A wearer in trouble slaps an emergency button on the chest, and this housing holds it on the harness. The button has a 16 mm thread, 9 long, and reaches 24 behind its panel; its ring nut is 20 across and 3 thick. The housing sits on a strap 25 wide and 1.5 thick, which has two holes of 3.4, each 18 from the middle along the strap. A 3 mm cable comes in from above, its centre 13 in front of the strap, through a rubber sleeve 4.4 across. It must not catch on clothing. It's for dry outdoor use, and we need 20 a year.

The button's depth sets the height. With its panel face 34 mm off the strap, 10 mm remain behind the button for the wires. The pod is 46 x 25, no wider than the strap, with rounded corners and a 2 mm fillet round the front edge so that it doesn't snag.

I print it in PA12, as 20 a year don't justify a mould. The front is 4 mm thick to take the slap; with the 3 mm nut that uses 7 of the 9 mm thread. The cavity is 21 wide, so the nut has 0.5 mm on each side, and the long walls come out at 2 mm.

The ends are 9.5 mm solid and take brass M3 inserts, 18 from the middle, for screws from behind the strap. The cable's hole is 4.1, which squeezes its 4.4 sleeve and holds it. It opens beside the button, not behind it: the button's rear end is 10 from the strap and the hole's centre 13, and between the wall and the button's 15 mm body there are only 3 mm. The 3 mm cable can't turn in that, so its sheath must end at the sleeve, and only the thin insulated cores go back to the terminals.

The part in build123d (millimetres):

```python
"""Stop pod. Its open back lies on the strap at z = 0; z points forward, and y up, toward the cable."""

from build123d import *

CASE_WALL = 2
INSERT_HOLE = (3.92, 5)
SIGNAL_CABLE = 3
SLEEVE_T = 0.7
SLEEVE_SQUEEZE = 0.15
POD = (46, 25, 34)
POD_SCREWS = 18
POD_LEAD = 13
POD_ROOF = 4
BUTTON_D = 16
BASE = (Align.CENTER, Align.CENTER, Align.MIN)


def axis_at(origin, z_dir):
    return Plane(origin=origin, z_dir=z_dir).location


POD_HOLE = axis_at((0, (POD[1] - CASE_WALL) / 2, POD_LEAD), (0, 1, 0))

with BuildPart() as pod:
    with BuildSketch():
        RectangleRounded(POD[0], POD[1], 5)
    extrude(amount=POD[2])
    fillet(pod.edges().group_by(Axis.Z)[-1], 2)
    with BuildSketch():
        RectangleRounded(2 * POD_SCREWS - 9, POD[1] - 2 * CASE_WALL, 3)
    extrude(amount=POD[2] - POD_ROOF, mode=Mode.SUBTRACT)
    Cylinder((BUTTON_D + 0.3) / 2, POD[2], align=BASE, mode=Mode.SUBTRACT)
    with Locations([(way * POD_SCREWS, 0) for way in (1, -1)]):
        Cylinder(INSERT_HOLE[0] / 2, INSERT_HOLE[1], align=BASE, mode=Mode.SUBTRACT)
    with Locations(POD_HOLE):
        Cylinder(SIGNAL_CABLE / 2 + SLEEVE_T - SLEEVE_SQUEEZE, 2 * CASE_WALL, mode=Mode.SUBTRACT)

result = pod.part
```
